A welding robot's forearm is a fixed hollow link from the elbow to the gear unit that rolls the wrist; it works among spatter, and 1,500 are needed a year. Measured along its axis from the elbow's face, the elbow has an 80 mm recess 6 mm deep, whose bottom 1.8 mm is taken by a guard's flange, M8 threads at ±43 mm both ways and a 6 mm dowel at (25, −43); the gear unit seats at 288 mm with a 90 mm flange, a 72 mm rear pilot 14 mm long and twelve M3 screws on 82 mm, and the wrist turns from 312 mm onward. To set the wrist's roll to zero, a gauge drops one pin into a 4 mm hole under the link at 270 mm and the other into the wrist's at 320 mm. A 26 mm shaft spins inside, with a 56 mm coupling from 230 to 273 mm, and a hard stop at the elbow can bend the link with up to 1,490 N·m.

The link changes from a square bolted end to a round nose and must be hollow, which suits a casting with one straight core. Aluminium keeps the load on the elbow drive low. T6 treatment strengthens the M3 threads in the nose.

The slimmest section is 93 mm outside and 82 mm inside. Its section modulus is 31,200 mm³, so 1,490 N·m gives 48 MPa. Sound casting sets the 5.5 mm wall, not strength.

The flange is about 104 mm square. Its bolts share the moment over 86 mm, 8.7 kN each. Their seats are sunk as 21 mm scallops, which give the heads and a long key room beside the tube.

The pilot is 4 mm long and so traps the guard's flange with 0.2 mm to spare. The nose ends at 311 mm, 1 mm short of the turning wrist. Behind the gear the bore narrows to 66 mm, still 5 mm clear of the coupling. A low blister marks the top near the nose.

CAD program (build123d, mm):

```python
"""Forearm tube: x along its axis, with the elbow's face at x = 170, and z up."""

import math
from collections import namedtuple
from functools import cache
from build123d import *

Side = namedtuple("Side", "plane out")
Cut = namedtuple("Cut", "kind name side spots d depth above core point", defaults=(0, 0, 0, 0, 140))
Dowel = namedtuple("Dowel", "spots d length")
Wave = namedtuple("Wave", "flange_d flange_from flange_to pcd bolts bolt rear_d rear front_d front output_d output spots bore")
ACROSS = {"X": Plane.YZ, "Y": Plane.XZ, "Z": Plane.XY}
PITCH = {3: 0.5, 4: 0.7, 5: 0.8, 6: 1, 8: 1.25, 10: 1.5, 12: 1.75, 14: 2, 16: 2}
CLEAR = {3: 3.4, 4: 4.5, 5: 5.5, 6: 6.6, 8: 9, 10: 11, 12: 13.5, 14: 15, 16: 18}
CENTRE = [(0, 0)]


def across(axis, level):
    return ACROSS[axis].offset(-level if axis == "Y" else level)


def side(way, level):
    """The face that looks along way ("+X" ... "-Z") at that coordinate."""
    return Side(across(way[1], level), Vector(*[int(way[0] + "1") * (a == way[1]) for a in "XYZ"]))


def spot(face, at=(0, 0), rise=0):
    """A plane on a spot of a face, with z outward."""
    return Plane(face.plane.from_local_coords(at) + face.out * rise, face.plane.x_dir, face.out)


def ring(pcd, count, start=0, centre=(0, 0)):
    angles = [math.radians(start + 360 * k / count) for k in range(count)]
    return [(centre[0] + pcd / 2 * math.cos(a), centre[1] + pcd / 2 * math.sin(a)) for a in angles]


def four(u, v, centre=(0, 0)):
    return [(centre[0] + a * u, centre[1] + b * v) for a, b in ((1, 1), (-1, 1), (-1, -1), (1, -1))]


def moved(spots, by):
    return [(u + by[0], v + by[1]) for u, v in spots]


def tapped(name, face, spots, d, depth, pitch=None, above=0):
    """Tapped holes; core is the tap drill."""
    return Cut("tap", name, face, spots, d, depth, above, round(d - (pitch or PITCH[d]), 2))


def dowel_holes(face, dowel, at=(0, 0)):
    """Reamed holes for half of each dowel."""
    return Cut("ream", "dowels", face, moved(dowel.spots, at), dowel.d, dowel.length / 2 + 1)


def zero_hole(way, level, at):
    """Each axis has one on either link: at its zero they line up, and the two pins of the mastering gauge drop in"""
    return Cut("ream", "zero hole", side(way, level), [at], 4, 4, 1, point=118)


STOCK = 3
LEAD_IN = 0.5
PLAY = 0.04  # comes off every pilot
CIRCLED = 0.04  # more play on spigots, and on seats too large for the boring head, which an end mill circles
J4_GEAR = Wave(90, 0, 8, 82, 12, 3, 72, -14, 75, 20, 62, 28, ring(40, 8, 22.5), 20)  # hollow, size 20
ELBOW_FRONT = 170
FLANGE_BOLTS, FOREARM_PILOT = four(43, 43), 80
FOREARM_DOWEL = Dowel([(25, -43)], 6, 12)
FLANGE_HALF, FLANGE_FRONT, NOSE_X, J4_X = 52, 192, 481, 458
SCALLOP_D, SCALLOP_BREAK = 21, 0.5  # the flange's bolt seats, and what they leave of its cast corner chamfers
FOREARM_ROWS = [(188, 50, 4.5), (237, 48, 2.9), (286, 47, 2.15), (335, 46.5, 2), (384, 47.5, 2), (433, 49, 2),
                (NOSE_X + STOCK, 50, 2)]  # x, half size, fullness
FOREARM_ROOM = [(0, 150), (68, 150), (68, 190), (82, 215), (82, 425), (66, 440), (66, J4_X + STOCK, 2), (86, J4_X + STOCK, 2), (86, 500),
                (0, 500)]
BLISTER = [(392, 3, 45), (408, 14, 52), (424, 19, 55), (440, 20, 56), (456, 19, 56), (472, 12, 53)]  # x, half width, top
FOREARM_CUTS = [
    Cut("bore", "pilot end", side("-X", ELBOW_FRONT - 4), CENTRE, 160, above=STOCK, core=62),
    Cut("spigot", "pilot and flange face", side("-X", ELBOW_FRONT - 4), CENTRE, 160, 4, core=FOREARM_PILOT - PLAY - CIRCLED),
    Cut("drill", "flange bolts", side("-X", ELBOW_FRONT), FLANGE_BOLTS, CLEAR[8], 25),
    dowel_holes(side("-X", ELBOW_FRONT), FOREARM_DOWEL),
    Cut("bore", "nose face", side("+X", NOSE_X), CENTRE, 110, above=STOCK, core=80),
    Cut("bore", "J4 flange recess", side("+X", NOSE_X), CENTRE, J4_GEAR.flange_d + 1, NOSE_X - J4_X, core=62),
    Cut("seat", "J4 gear seat", side("+X", J4_X), CENTRE, J4_GEAR.rear_d, 16, core=62),
    tapped("J4 gear screws", side("+X", J4_X), ring(J4_GEAR.pcd, J4_GEAR.bolts), 3, 10),
    Cut("spotface", "bolt scallops", side("+X", FLANGE_FRONT), FLANGE_BOLTS, SCALLOP_D, above=90)]
FOREARM_ZERO_HOLE = zero_hole("-Z", -49.9, (440, 0))


def corners(points):
    """For each corner of an outline: where its round begins, its middle and where it ends; a sharp corner is one point."""
    out = []
    for before, here, after in zip([points[-1], *points], points, [*points[1:], points[0]]):
        p, radius = Vector(*here[:2]), here[2] if len(here) > 2 else 0
        if not radius:
            out.append([p])
            continue
        a, b = (Vector(*before[:2]) - p).normalized(), (Vector(*after[:2]) - p).normalized()
        half = math.radians(a.get_angle(b)) / 2
        out.append([p + a * (radius / math.tan(half)), p + (a + b).normalized() * (radius / math.sin(half) - radius),
                    p + b * (radius / math.tan(half))])
    return out


def outline(points, plane=Plane.XY):
    rounds, edges = corners(points), []
    for here, after in zip(rounds, [*rounds[1:], rounds[0]]):
        if len(here) == 3:
            edges.append(Edge.make_three_point_arc(*here))
        if (after[0] - here[-1]).length > 1e-6:
            edges.append(Edge.make_line(here[-1], after[0]))
    return plane * Face(Wire(edges))


def full_round(x, half_y, half_z, fullness, z=0):
    """A section across X between an ellipse (fullness 2) and a square."""
    points = []
    for c, s in ring(2, 32, 270):
        r = (abs(c) ** fullness + abs(s) ** fullness) ** (-1 / fullness)
        points.append(Vector(x, half_y * r * c, z + half_z * r * s))
    return Face(Wire([Edge.make_spline(points, periodic=True, parameters=list(range(33)))]))


def prism(axis, points, start, end, mode=Mode.ADD):
    extrude(outline(points, across(axis, start)), end - start, dir=side("+" + axis, 0).out, mode=mode)


def turn(profile, plane=Plane.XY, mode=Mode.ADD):
    """Revolves a closed round profile about the plane's z."""
    section = outline([(p[0] / 2, *p[1:]) for p in profile], Plane(plane.origin, plane.x_dir, -plane.y_dir))
    revolve(section, Axis(plane.origin, plane.z_dir), mode=mode)


def drilled_depth(cut):
    """How deep the drill's full diameter goes under a tap or reamer."""
    return cut.depth + {"tap": 2 * (cut.d - cut.core), "ream": 0.5}.get(cut.kind, 0)


def cutter(cut):
    """What one hole, bore or seat takes away, with its mouth at z = 0."""
    d, top, floor = cut.d, cut.above + 0.01, -cut.depth
    point = lambda size: [(size, -drilled_depth(cut)), (0,
            -drilled_depth(cut) - (size <= 30) * size / 2 * math.tan(math.radians(90 - cut.point / 2)))]
    with BuildPart() as tool:
        turn({"bore": [(0, top), (d, top), (d, floor), (0, floor)],
              "groove": [(cut.core, top), (d, top), (d, floor), (cut.core, floor)],
              "spotface": [(0, top), (d, top), (d, floor), (0, floor)],
              "seat": [(0, top), (d + 2 * (LEAD_IN + top), top), (d, -LEAD_IN), (d, floor), (0, floor)],
              "spigot": [(cut.core - 2 * (LEAD_IN + top), top), (d, top), (d, floor), (cut.core, floor), (cut.core, -LEAD_IN)],
              "drill": [(0, top), (d, top), *point(d)],
              "countersink": [(0, top), (cut.core + 2 * top, top), (d, (d - cut.core) / 2), *point(d)],
              "ream": [(0, top), (d, top), (d, floor), (d - 0.2, floor), *point(d - 0.2)],
              "tap": [(0, top), (d, top), (d, floor), (cut.core, floor), *point(cut.core)]}[cut.kind])
    return tool.part


def machine(*cuts):
    """Cuts faces, pockets, bores and holes."""
    tools = []
    for cut in cuts:
        if cut.kind in ("face", "pocket"):
            floor = Pos(cut.side.out * -cut.depth) * outline(cut.spots, cut.side.plane)
            tools.append(Solid.extrude(floor, cut.side.out * (cut.depth + cut.above + 0.01)))
        else:
            tool = cutter(cut).solid()
            tools += [spot(cut.side, at) * tool for at in cut.spots]
    if tools:
        add(tools, mode=Mode.SUBTRACT, clean=False)


@cache
def forearm_skin():
    h, shoulder = FLANGE_HALF, across("X", FLANGE_FRONT - SCALLOP_BREAK)
    flange = [(-h, -h, 9), (h, -h, 9), (h + 1.2, 0), (h, h, 9), (-h, h, 9), (-h - 1.2, 0)]
    with BuildPart() as corners:
        with BuildSketch(shoulder):
            with Locations(*FLANGE_BOLTS):
                Circle(SCALLOP_D / 2)
        extrude(amount=3)
        extrude(outline(flange, shoulder), 3, dir=shoulder.z_dir, taper=45, mode=Mode.SUBTRACT)
    with BuildPart() as skin:
        loft([full_round(x, half, half, fullness) for x, half, fullness in FOREARM_ROWS])
        prism("X", flange, ELBOW_FRONT - 4 - STOCK, FLANGE_FRONT + 2)
        fillet(skin.edges(Select.NEW), 2.1)
        add(corners.part, mode=Mode.SUBTRACT)
        loft([full_round(x, half, 12, 2.4, top - 12) for x, half, top in BLISTER])
    return skin.part


@cache
def forearm_room():
    with BuildPart() as room:
        turn(FOREARM_ROOM, spot(side("+X", 0)))
    return room.part


skin = forearm_skin()
room = forearm_room()
cuts = [*FOREARM_CUTS, FOREARM_ZERO_HOLE]

with BuildPart() as part:
    add(skin)
    add(room, mode=Mode.SUBTRACT)
    machine(*cuts)

result = part.part
```
